- Drives a toothed belt and takes its torque from a motor through a jaw coupling. Datum: mid-belt on the axis, plus toward the motor.
- Belt: HTD 5M, 25 mm wide, pitch line 28.65 mm from the axis.
- Two guide flanges, 60 mm outside, 46.3 bore, 1 thick, inner faces at ±13.5.
- Bearings: bore 40 from 16.5 to 23.5; bore 25 from -24.5 to -17.5. Both inner rings turn with the pulley.
- Coupling: a polyurethane cross from -3.5 to 6.5, 29 mm across, legs 6.48 wide. The motor's hub, 30 mm across, enters from the plus side to 8, and its two claws to -2.
- Loads: 5 N m; 735 N belt pull sideways.
- The shop cannot cut belt teeth.
- 600 a year.

A pitch radius of 28.65 mm is 36 teeth at 5 mm. We cannot cut them, so I start from 6061-T6 pulley bar that comes hobbed, and turn away what is not tooth.

The toothed face is 27 mm for the 25 mm belt. Beyond it are 46 mm seats, whose edges are staked over the flanges. The journals are 40.015 and 25.015 mm, a light press for rings that turn with the pulley.

The coupling goes inside, in a 34 mm hollow that leaves 3 mm of wall under the larger bearing. Instead of fitting a second hub, I mill two claws into the hollow's floor. They stay joined to the wall, and the gaps are 6.4 mm, so the 6.48 mm legs are squeezed and have no play. Each claw takes about 5,000 / (2 x 11) = 227 N.

Both journals, the flange seats and the hollow are turned in one chucking, so they share one axis.

The model, in build123d:

```python
"""Drive pulley."""

import math
from build123d import *

WIDTH = 80
LEAD_IN = 0.5  # chamfer of bores, spigots and shaft ends
BELT_PITCH = 5
BELT_LAND = 0.57
TEETH = 36  # 180 mm of belt a turn
PITCH_R = TEETH * BELT_PITCH / (2 * math.pi)
CHAMBER_FLOOR = -17
CLAW_BEARING = (40, 52, 7)
HUB_BEARING = (25, 37, 7)
BEARING_GRIP = 0.015  # of the inner rings, which turn with the pulley: m5
CLAW_JOURNAL_D = CLAW_BEARING[0] + BEARING_GRIP
JOURNAL_D = HUB_BEARING[0] + BEARING_GRIP
PULLEY_D, FACE_W = round(2 * (PITCH_R - BELT_LAND), 2), 27
GROOVE_R, GROOVE_DEEP, TIP_R = 1.58, 2.16, 0.49  # HTD 5M with reduced backlash: the pulley is turned from stock pulley bar, which comes hobbed
FLANGE_T = 1
FLANGE_SEAT = 46
COLLAR_D, BOSS_Z = 43, 15.75
BEAD_D, BEAD_H = 47.6, 0.8  # the seat's edge, staked over the flange
SHOULDER_D, SHOULDER_H = 28.5, 0.5
CLAW_BEARING_Z = 16.5
FAR_BEARING_Z = CHAMBER_FLOOR - SHOULDER_H - HUB_BEARING[2]
SHAFT_L = 32
CLAW_BORE = 16
SPIDER_T = 10
SPIDER_LEG = 6.4
SPIDER_GAP = 1.5
HOLLOW_D, CLAW_POCKET_D = 34, 33.6
CLAW_TOP = WIDTH / 2 - SHAFT_L - SPIDER_GAP
CLAW_FLOOR = CLAW_TOP - SPIDER_T


def turned(profile):
    """A round body about z, from the corners (diameter, z) of its half section."""
    with BuildPart() as body:
        with BuildSketch(Plane.XZ):
            Polygon(*[(d / 2, z) for d, z in profile], align=None)
        revolve(axis=Axis.Z)
    return body.part


def pulley_section():
    """HTD 5M pulley bar."""
    with BuildSketch() as section:
        Circle(PULLEY_D / 2)
        with PolarLocations(PULLEY_D / 2 - GROOVE_DEEP + GROOVE_R, TEETH):
            Circle(GROOVE_R, mode=Mode.SUBTRACT)
        fillet(section.vertices(), TIP_R)
    return section.sketch


def pulley_wheel(staked):
    """The toothed wheel with both flange seats, before or after their edges are staked."""
    flange_out = FACE_W / 2 + FLANGE_T
    edge = [(FLANGE_SEAT, flange_out), (BEAD_D, flange_out), (BEAD_D, flange_out + BEAD_H), (COLLAR_D, flange_out + BEAD_H), (COLLAR_D, BOSS_Z)] if staked else [(FLANGE_SEAT, BOSS_Z)]
    half = [*edge, (0, BOSS_Z)]
    with BuildPart() as wheel:
        extrude(pulley_section(), amount=FACE_W / 2, both=True)
        add(turned([(d, -z) for d, z in half[::-1]] + half))
    return wheel.part


def claws(d):
    """Two opposite claws on the x axis, out to d, with room for the spider's legs beside them."""
    with BuildSketch() as pair:
        with PolarLocations(SPIDER_LEG / math.sqrt(2), 2):
            Rectangle(d, d, rotation=-45, align=Align.MIN)
        Circle(d / 2, mode=Mode.INTERSECT)
    return pair.sketch


HUB_END = CLAW_BEARING_Z + CLAW_BEARING[2]
staked = True

near, far, shoulder = CLAW_JOURNAL_D, JOURNAL_D, FAR_BEARING_Z + HUB_BEARING[2]
with BuildPart() as pulley:
    add(pulley_wheel(staked))
    add(turned([(0, FAR_BEARING_Z), (far - 2 * LEAD_IN, FAR_BEARING_Z), (far, FAR_BEARING_Z + LEAD_IN), (far, shoulder), (SHOULDER_D, shoulder), (SHOULDER_D, 0), (COLLAR_D, 0),
                (COLLAR_D, CLAW_BEARING_Z), (near, CLAW_BEARING_Z), (near, HUB_END - LEAD_IN), (near - 2 * LEAD_IN, HUB_END), (0, HUB_END)]))
    add(turned([(0, FAR_BEARING_Z), (CLAW_BORE, FAR_BEARING_Z), (CLAW_BORE, CLAW_TOP - LEAD_IN), (CLAW_BORE + 2 * LEAD_IN, CLAW_TOP), (HOLLOW_D, CLAW_TOP), (HOLLOW_D, HUB_END - LEAD_IN),
                (HOLLOW_D + 2 * LEAD_IN, HUB_END), (0, HUB_END)]), mode=Mode.SUBTRACT)
    with BuildSketch(Plane.XY.offset(CLAW_FLOOR)) as pockets:  # for the spider and the motor's claws
        Circle(CLAW_POCKET_D / 2)
        add(claws(HOLLOW_D), mode=Mode.SUBTRACT)
        fillet([v for v in pockets.vertices() if abs(v.Y) > SPIDER_LEG], SPIDER_LEG / 2)
    extrude(amount=SPIDER_T, mode=Mode.SUBTRACT)

result = pulley.part
```
